A servo's pushrod moves a foam control surface through this lever, two to an aircraft and 10,000 a year, used on left and right wings. Take the hinge line as datum. The rod's ball must stand 26 mm below it and 2.8 mm aft, and pushes or pulls fore and aft with up to 21 N. The ball's stud has a shoulder 3 mm to the side of the ball's centre and an M2 thread 4.8 mm long, of which the nut needs 2.2 mm. The surface's underside lies 10.1 mm below the hinge line at 7 mm aft and 8.3 mm at 23 mm aft. A stiffener lies 5 mm inside that skin, 12 mm aft. Expect wet grass and knocks.

21 N at 16 mm above the skin bends the lever with about 340 N mm. That is easy for a plastic blade and hard on foam, so most of the shape serves the joint. I choose injection-moulded nylon with 30% glass for stiffness.

The blade is 2 mm thick, which the stud's thread allows, and widens from a 6.4 mm eye to about 13 mm at the skin. There its section modulus is 2 × 13² / 6 = 56 mm³, and the stress about 6 MPa. A foot 16 × 13 mm lies flush in the skin. Under it, a root in line with the blade adds glued sides and stops short of the stiffener. It meets the fore-and-aft push only edge-on, with about 2 × 2 mm, so the foot's glued underside and a rib across the blade must take most of that.

The ball sits 4 mm to one side of the blade's middle, so every push also twists it. The cross rib, 34 mm long and sunk 3 mm into the foam, stands broadside to the push and resists the twist too, and small gussets brace the blade on its foot. Both faces are alike, so one mould parted on the blade's middle serves both wings.

The part in FreeCAD (millimetres):

```python
"""Horn. x aft from the hinge, z toward the belly. Blade, foot, gussets and cross rib are the same on both sides."""

import FreeCAD as App
import Part
from FreeCAD import Vector
from math import acos, atan2, cos, hypot, radians, sin, tan

BELLY, BACK = 1, -1  # the two faces of the wing
DRAFT = 0.6
GLUE = 0.1  # glue line
SPAN, LENGTH = 1019, 383
LE_SWEEP, LE_APEX = 29.25, -7.5  # the leading edges meet ahead of the rounded nose
TE_SWEEP = 12
LE_Z, LE_DIHEDRAL = 0.5, 0.45
TE_Z, TE_DIHEDRAL = 7.2, 1.4  # more than at the leading edge: washout
FLAT_Z, FLAT_DIHEDRAL = 15.5, 1.9  # the flat underside
TE_THICK = 3  # the least that beads fill
ROOT_X = 100
ROOT_CREST, TIP_CREST = -14.5, -11.5  # top of the aerofoil
BELLY_NOSE, BACK_NOSE = 0.27, 0.32  # share of the chord over which each face rises
EASE = 0.15  # how gently each face turns toward the trailing edge
REFLEX_START = 62  # ahead of the trailing edge
BODY_ROWS = (
    (0, 0, 356, 1, 240, 1),
    (10, 1, 350, 1, 238, 0.99),
    (20, 4.5, 337, 0.99, 230, 0.95),
    (30, 9.5, 322.5, 0.93, 208, 0.83),
    (40, 15, 307.5, 0.79, 172, 0.62),
    (50, 20.5, 298.5, 0.59, 138, 0.39),
    (60, 26, 293.5, 0.35, 112, 0.2),
    (70, 31.7, 291.5, 0.14, 98, 0.08),
    (80, 37.3, 291.8, 0.03, 92, 0.02),
)
NOSE_Z = 6
KEEL_Z, KEEL_NOSE, KEEL_FULL, KEEL_EASE = 35, 100, 2.3, 0.45  # depth of the belly, and its curves
HUMP_Z, HUMP_NOSE, HUMP_FULL, HUMP_END, HUMP_EASE = -34, 46, 1.75, 175, 0.8  # the hump over the battery
FAN_X = 443
ELEVON_X = (131.5, 395.5)
ELEVON_CHORD = 38.5
HINGE_SUNK = 0.3
BALL_V = 2.8
BALL_W = 26
HORN_U, HORN_T, HORN_EYE_D = 84.3, 2, 6.4
FOOT_V, FOOT_W, FOOT_T = (7, 23), 13, 1.3
HORN_ROOT_V, HORN_ROOT_DEEP = (9, 20), 3.4
GUSSET_V, GUSSET_T, GUSSET_H = 11, 1.2, 8
CROSS_RIB_V, CROSS_RIB_L, CROSS_RIB_T, CROSS_RIB_DEEP = 15, 34, 1.3, 3
M2_CLEAR = 2.2


def slope(angle):
    return tan(radians(angle))


def middle(pair):
    return (pair[0] + pair[1]) / 2


def length(pair):
    return pair[1] - pair[0]


def about(centre, size):
    return centre - size / 2, centre + size / 2


def leading_edge(x):
    return LE_APEX + x * slope(LE_SWEEP), LE_Z - x * slope(LE_DIHEDRAL)


def trailing_edge(x):
    """Its corner on the belly side."""
    return LENGTH - (SPAN / 2 - x) * slope(TE_SWEEP), TE_Z - x * slope(TE_DIHEDRAL)


def underside(x):
    return FLAT_Z - x * slope(FLAT_DIHEDRAL)


def contour(y, front, rear, crown, nose, full, until, ease):
    """Height of a face that rises from its front point to a crown, stays there, and runs out to its rear point."""
    rise = (1 - (1 - min((y - front[0]) / nose, 1)) ** full) ** (1 / full)
    fall = (hypot(max(y - until, 0) / (rear[0] - until), ease) - ease) / (hypot(1, ease) - ease)
    return front[1] + (crown - front[1]) * rise + (rear[1] - crown) * fall


def body_row(x):
    """The row of the centre body at x; outside the body, the plain wing's."""
    plain = (x, leading_edge(x)[0], trailing_edge(x)[0], 0, 0, 0)
    return next((row for row in BODY_ROWS if row[0] == x), plain)


def rib_ends(x):
    _, le, te, belly, _, _ = body_row(x)
    return (le, leading_edge(x)[1] + belly * (NOSE_Z - leading_edge(x)[1])), (te, trailing_edge(x)[1])


def rib_z(x, y, face):
    """Height of the belly or the back at the rib x."""
    _, le, te, belly, falls, hump = body_row(x)
    front, rear = rib_ends(x)
    if face == BELLY:
        wing = contour(y, front, rear, underside(x), BELLY_NOSE * (te - le), 2, te - REFLEX_START, EASE)
        return wing + belly * (contour(y, front, rear, KEEL_Z, KEEL_NOSE, KEEL_FULL, falls, KEEL_EASE) - wing)
    rear, nose = (te, rear[1] - TE_THICK), BACK_NOSE * (te - le)
    crest = ROOT_CREST + (TIP_CREST - ROOT_CREST) * (x - ROOT_X) / (FAN_X - ROOT_X)
    wing = contour(y, front, rear, crest, nose, 2, le + nose, EASE)
    return wing + hump * (contour(y, front, rear, HUMP_Z, HUMP_NOSE, HUMP_FULL, HUMP_END, HUMP_EASE) - wing)


def panel_z(x, y, face):
    """Height of the belly or the back on the straight panel between its two ribs."""
    hinge = trailing_edge(x)[0] - ELEVON_CHORD
    share = min((y - leading_edge(x)[0]) / (hinge - leading_edge(x)[0]), 1)
    ends = []
    for rib_x in (ROOT_X, FAN_X):
        le, te = leading_edge(rib_x)[0], trailing_edge(rib_x)[0]
        ends.append(rib_z(rib_x, le + share * (te - ELEVON_CHORD - le) + max(y - hinge, 0), face))
    return ends[0] + length(ends) * (x - ROOT_X) / (FAN_X - ROOT_X)


def along(a, b):
    """The placement at a whose x points to b and whose z is as near to the belly's as can be."""
    run = (b - a).normalize()
    across = Vector(0, 0, 1).cross(run).normalize()
    return App.Placement(a, App.Rotation(run, across, run.cross(across), "XZY"))


def on_back(x, y, sunk):
    return Vector(x, y, panel_z(x, y, BACK) + sunk)


def on_hinge(u, v, w):
    return HINGE.multVec(Vector(u, v, w))


def belly_w(u, v):
    """Height of the underside over the hinge's plane."""
    p = on_hinge(u, v, 10)
    return HINGE.inverse().multVec(Vector(p.x, p.y, panel_z(p.x, p.y, BELLY))).z


HINGE = along(*(on_back(x, trailing_edge(x)[0] - ELEVON_CHORD, HINGE_SUNK) for x in ELEVON_X))


def horn_skin(v):
    """Height of the elevon's underside along the horn's foot."""
    ends = [belly_w(HORN_U, end) for end in FOOT_V]
    return ends[0] + length(ends) * (v - FOOT_V[0]) / length(FOOT_V)


def oblong(xs, ys):
    return [(xs[0], ys[0]), (xs[1], ys[0]), (xs[1], ys[1]), (xs[0], ys[1])]


def outline(corners, y):
    """A closed wire in the side view, at y."""
    points = [Vector(v, y, w) for v, w in corners]
    return Part.makePolygon(points + points[:1])


def both_ways(root, tip, reach):
    """A solid that runs from its root in the middle to the same tip on both sides."""
    return Part.makeLoft([outline(tip, -reach), outline(root, 0), outline(tip, reach)], True, True)


def eye_point(angle):
    return Vector(BALL_V + HORN_EYE_D / 2 * cos(angle), -HORN_T / 2, BALL_W + HORN_EYE_D / 2 * sin(angle))


def tangent_point(p, side):
    """Where the line from p touches the eye."""
    dv, dw = p.x - BALL_V, p.z - BALL_W
    return eye_point(atan2(dw, dv) + side * acos(HORN_EYE_D / 2 / hypot(dv, dw)))


def foot_outline(inset):
    ends = (front + inset, rear - inset)
    lift = inset * hypot(1, (horn_skin(rear) - horn_skin(front)) / (rear - front))
    return [(v, horn_skin(v) - FOOT_T + lift) for v in ends] + [(v, horn_skin(v) - lift) for v in ends[::-1]]


def cross_rib_outline(inset):
    skin = horn_skin(CROSS_RIB_V)
    return oblong(about(CROSS_RIB_V, CROSS_RIB_T - 2 * inset), (skin - CROSS_RIB_DEEP + inset, skin + GLUE - inset))


front, rear = FOOT_V
root_floor = horn_skin(middle(HORN_ROOT_V)) - HORN_ROOT_DEEP

# Blade
low_front = Vector(front + 1, -HORN_T / 2, horn_skin(front + 1) - 0.5)
low_rear = Vector(rear - 2, -HORN_T / 2, horn_skin(rear - 2) - 0.5)
eye_front, eye_rear = tangent_point(low_front, -1), tangent_point(low_rear, 1)
hull = Part.Wire([
    Part.Arc(eye_rear, eye_point(radians(90)), eye_front).toShape(),
    Part.LineSegment(eye_front, low_front).toShape(),
    Part.LineSegment(low_front, low_rear).toShape(),
    Part.LineSegment(low_rear, eye_rear).toShape(),
])
blade = Part.Face(hull).extrude(Vector(0, HORN_T, 0))
root = outline(oblong(HORN_ROOT_V, (root_floor, horn_skin(HORN_ROOT_V[1]))), -HORN_T / 2)
blade = blade.fuse(Part.Face(root).extrude(Vector(0, HORN_T, 0))).removeSplitter()
blade = blade.cut(Part.makeCylinder(M2_CLEAR / 2, HORN_T + 2, Vector(BALL_V, -HORN_T / 2 - 1, BALL_W), Vector(0, 1, 0)))

# Foot and cross rib, drafted toward both sides
foot = both_ways(foot_outline(0), foot_outline(FOOT_W / 2 * slope(DRAFT)), FOOT_W / 2)
cross_rib = both_ways(cross_rib_outline(0), cross_rib_outline(CROSS_RIB_L / 2 * slope(DRAFT)), CROSS_RIB_L / 2)

# Gussets
base = horn_skin(GUSSET_V) - FOOT_T / 2
gussets = both_ways(
    oblong(about(GUSSET_V, GUSSET_T), (base, base + GUSSET_H)),
    oblong(about(GUSSET_V, GUSSET_T - 0.2), (base, base + FOOT_T)),
    FOOT_W / 2 - 0.5,
)

horn = blade.fuse(foot).fuse(cross_rib).fuse(gussets).removeSplitter()

result = horn
Part.show(result)
```
